- The face to which a robot's torch holder, or any standard tool, is bolted.
- Tool side: ISO 9409-1-40-4-M6. Four M6 threads and a 6 mm dowel on a 40 circle, and a 25 mm centring recess, free for 6 mm.
- Robot side: a reducer's output 44 across, with a 10 mm centring bore, six M3 threads on a 16 circle, and two slide-fit holes for 4 mm dowels on a 34 circle.
- The reducer's bearing mustn't be pressed or hammered on.
- Load: 3 kg of tool; 19 N m peak twist, also in a crash, after which the zero must still hold.
- A mark on the rim shows zero: it meets one on the reducer's fixed ring, a quarter turn from the 4 mm dowels. This ring lies round the output, 63 across and 1 mm behind its face. Bare mating faces, in welding fume.
- 300 a year.

Two bolt patterns have to fit back to back in a short disc. I turn it from 303 stainless, 50 across and 10 thick, then drill and mill the holes. Stainless needs no paint, which would spoil the fit of both faces; it is only passivated.

The recess is 6 deep, so its floor is 4 thick. Six M3 screws hold the flange through this floor. Their heads are countersunk, which leaves the recess free to its full depth. A 10 mm spigot, 2 long, centres the back.

On a 16 mm circle the screws have little grip against twist. Two 4 mm dowels on the 34 circle take it: 19 N m over 34 mm is about 560 N each. Their holes are blind and tight in the flange. The dowels are pressed in on the bench and then slide into the reducer, so no press load reaches its bearing.

A 2 mm dot on the rim marks zero.

The model, in build123d:

```python
"""Tool flange."""

import math
from typing import NamedTuple
from build123d import *

STOCK = 2
LEAD_IN = 0.5
PITCH = {3: 0.5, 4: 0.7, 5: 0.8, 6: 1, 8: 1.25, 10: 1.5}
CLEARANCE = {3: 3.4, 4: 4.5, 5: 5.5, 6: 6.6, 8: 9}
SLIP = 0.02
SNUG = 0.01
DOWEL = 4
DOWEL_LENGTH = 12
U6_OUT_PCD = 16
U6_DOWEL_PCD = 34
FLANGE_D, FLANGE_T, FLANGE_PCD, FLANGE_RECESS, FLANGE_RECESS_DEPTH, FLANGE_DOWEL = 50, 10, 40, 25, 6, 6
X, Y, Z = Vector(1, 0, 0), Vector(0, 1, 0), Vector(0, 0, 1)


def polar(r, angle):
    return r * math.cos(math.radians(angle)), r * math.sin(math.radians(angle))


def polygon(points):
    return Face(Wire.make_polygon(points))


def turned(profile, place=Location(), mode=Mode.ADD):
    """Revolves points (r, z) about the z axis of a place."""
    add(place * Solid.revolve(polygon([(r, 0, z) for r, z in profile]), 360, Axis.Z), mode=mode)


def place(at, out, across=None):
    """A frame at a point, with its z pointing out of the work."""
    out = Vector(out)
    return Plane(at, x_dir=across or (Y if abs(out.X) > 0.9 else X - out * out.X), z_dir=out).location


def circle_of(at, out, pcd, count, start=0):
    return [(place(at, out) * Pos(*polar(pcd / 2, start + 360 * k / count))).position for k in range(count)]


class Cut(NamedTuple):
    """One machined feature, repeated at points; for a pocket, groove or face, "at" holds its outlines.

    drill, tap, ream: as named. sink: a flat-bottomed counterbore. csk: a 90 degree countersink. bore: a seat with a lead-in.
    lead: the other mouth of a seat that is bored right through. line: a register, bored in line with a seat, that the next set-up is taken from.
    back: a spot face behind a bore, cut through it. groove: a ring, one cutter wide.
    pocket: milled depth below its outline. face: all stock over its outline is taken off. tick: a mark of a scale.
    """

    kind: str
    size: float
    depth: float
    at: list
    out: Vector


def cutter(kind, d, depth):
    """The room that a round cut leaves, with its mouth at z = 0."""
    r, over = d / 2, STOCK * (kind != "back")
    if kind == "tap":
        core = (d - PITCH[d]) / 2
        wall = [(r, over), (r, -depth), (core, -depth), (core, -depth - 2 * PITCH[d]), (0, -depth - 2 * PITCH[d] - 0.6 * core)]
    elif kind in ("bore", "lead", "ream"):
        pilot = [(r - 0.06, -depth), (r - 0.06, -depth - 1), (0, -depth - 1 - 0.6 * (r - 0.1))]
        wall = [(r + LEAD_IN, 0), (r, -LEAD_IN), (r, -depth), *(pilot if kind == "ream" else [(0, -depth)])]
        over = 0
    elif kind == "csk":
        wall = [(r, over), (r, 0), (0, -r)]
    elif kind == "drill":
        wall = [(r, over), (r, -depth), (0, -depth - 0.6 * r)]
    else:
        wall = [(r, over), (r, -depth), (0, -depth)]
    return Solid.revolve(polygon([(r, 0, z) for r, z in [(0, over), *wall]]), 360, Axis.Z)


def machine(cuts):
    """Takes the cuts out of the part that is being built."""
    for cut in cuts:
        if cut.kind == "face":
            rooms = [Solid.extrude(face, cut.out * cut.depth) for face in cut.at]
        elif cut.kind in ("pocket", "groove"):
            rooms = [Solid.extrude(Pos(cut.out * 2 * STOCK) * face, -cut.out * (cut.depth + 2 * STOCK)) for face in cut.at]
        else:
            room = cutter(cut.kind, cut.size, cut.depth)
            rooms = [place(at, cut.out) * room for at in cut.at]
        add(rooms, mode=Mode.SUBTRACT)


def countersunk(size, through, at, out):
    return [Cut("drill", CLEARANCE[size], through, at, out), Cut("csk", 2.24 * size, 0, at, out)]


def dowel_holes(points, out, tight):
    return Cut("ream", DOWEL if tight else DOWEL + SNUG, DOWEL_LENGTH / 2 + 0.5, points, out)


def zero_dot(at, out):
    return Cut("drill", 2, 0.5, [Vector(at)], Vector(out))


def stepped(steps, edge=LEAD_IN):
    """The outside of a turned piece from steps (diameter, from z, to z), with its free edges broken."""
    points = []
    for k, (d, z0, z1) in enumerate(steps):
        r = d / 2
        low, high = (not 0 <= k + n < len(steps) or steps[k + n][0] < d for n in (-1, 1))
        points += [(r - edge, z0), (r, z0 + edge)] if low else [(r, z0)]
        points += [(r, z1 - edge), (r - edge, z1)] if high else [(r, z1)]
    return points


class Turned(NamedTuple):
    """A piece for the lathe: its outside and its bore, both as points (r, z) with z rising, what is cut after turning, and its grooves (from r, to r, from z, to z)."""

    outside: list
    bore: list = []
    cuts: list = []
    grooves: list = []


FLANGE_FLOOR = FLANGE_T - FLANGE_RECESS_DEPTH
FLANGE_HOLES, J6_DOWEL_HOLES = circle_of((0, 0, FLANGE_FLOOR), Z, U6_OUT_PCD, 6), circle_of((0, 0, 0), Z, U6_DOWEL_PCD, 2)
TOOL_FLANGE = Turned(
    stepped([(10 - SLIP, -2, 0), (FLANGE_D, 0, FLANGE_T)]),
    [(0, FLANGE_FLOOR), (FLANGE_RECESS / 2, FLANGE_FLOOR), (FLANGE_RECESS / 2, FLANGE_T - LEAD_IN), (FLANGE_RECESS / 2 + LEAD_IN, FLANGE_T)],
    [*countersunk(3, FLANGE_FLOOR + 1, FLANGE_HOLES, Z),  # so that the recess is free to its full depth
     Cut("tap", 6, FLANGE_T + 2.5, circle_of((0, 0, FLANGE_T), Z, FLANGE_PCD, 4, 45), Z),
     Cut("ream", FLANGE_DOWEL, FLANGE_T + 1, [Vector(0, FLANGE_PCD / 2, FLANGE_T)], Z),
     dowel_holes(J6_DOWEL_HOLES, -Z, True)])
FLANGE_ZERO = zero_dot((0, FLANGE_D / 2, 2.5), Y)  # meets the mark on the reducer's fixed ring
piece = TOOL_FLANGE._replace(cuts=[*TOOL_FLANGE.cuts, FLANGE_ZERO])

z0, z1 = piece.outside[0][1], piece.outside[-1][1]
bore = piece.bore or [(0, z0), (0, z1)]
with BuildPart() as part:
    turned([*piece.outside, *([(0, z1)] * (bore[-1][1] < z1)), *bore[::-1], *([(0, z0)] * (bore[0][1] > z0))])
    for mouth, floor, low, high in piece.grooves:
        turned([(mouth, low), (floor, low), (floor, high), (mouth, high)], mode=Mode.SUBTRACT)
    machine(piece.cuts)

result = part.part
```
